Carries 32 A at 230 V from a flexible wire to a car's pin, inside a charging plug.

Datum: the step in the nose's bore, with the pin arriving from the front.

- In front of the step the bore is 6.25 mm wide and 14.3 mm long. Behind it the bore is 7.65 mm wide for 20 mm.
- From 20 to 24 mm behind, a rubber seal with a 6.9 mm hole must grip the contact.
- At 24 mm a plate with a 6.6 mm slot stops it from moving back. Resin fills the space behind the plate, up to 38 mm.
- The pin is 3.6 mm across and may reach 9 mm behind the step.
- A bought louvre band, 4.5 mm outside and 10 mm long, grips the pin and must be held captive.
- The wire is 8.4 mm², finely stranded, and is joined before the contact goes in.
- Thousands of matings, damp air. 40,000 a year.

Low resistance asks for copper, and a round stepped part with bores from both ends suits turning from bar. Silver plating keeps the surfaces conducting in damp air. ETP copper gives long chips, which I accept for its conductivity.

The front is 6 mm across. The louvre band sits in a 4.5 mm seat, 10 mm long, between a step and the mouth. The mouth is turned straight and rolled in to 3.9 mm once the band is in, so the band cannot leave. The thinnest wall there still has π/4 × (6² − 4.5²) = 12.4 mm² of copper, more than the wire's 8.4. The pin runs on into a 3.9 mm bore with 0.15 mm of play a side.

A 7.5 mm body, 24 mm long, rests on the bore's step, fills the seal and ends at the plate. Behind it a 6.2 mm barrel, bored 4.3 mm and 9 mm deep, is crimped on the wire.

CAD program (OpenSCAD, mm):

```openscad
// Power contact, drawn with its mouth rolled in.
// z runs backward, away from the arriving pin. The shoulder that rests on the step
// in the nose's bore, the brief's datum, is at z = -13.

$fn = 96;

SEAL_END = 11;
BODY_FROM = -13;
PIN_REACH = -4;
CRIMP_END = 22;
CRIMP_DEPTH = 9;
LIP = 0.5;

// pin to SAE J1772
pin = 3.6;
tip = -27;
band = 4.5;
seat = 10;
socket = 6;
body = 7.5;
crimp = 6.2;
wire = 4.3;

bore = pin + 0.3;
step = tip + LIP + seat;
stop = CRIMP_END - CRIMP_DEPTH;

// A solid of revolution about z from [diameter, z] corners.
module turned(profile) {
    rotate_extrude()
        polygon([for (p = profile) [p[0] / 2, p[1]]]);
}

turned([
    [0, PIN_REACH + 0.3 * bore],
    [bore, PIN_REACH],
    [bore, step + 0.3 * (band - bore)],
    [band, step],
    [band, tip + LIP],
    [bore, tip + LIP],
    [bore, tip],
    [socket - 0.4, tip],
    [socket, tip + 0.2],
    [socket, BODY_FROM],
    [body, BODY_FROM],
    [body, SEAL_END],
    [crimp, SEAL_END],
    [crimp, CRIMP_END - 0.2],
    [crimp - 0.4, CRIMP_END],
    [wire, CRIMP_END],
    [wire, stop],
    [0, stop - 0.3 * wire]
]);
```
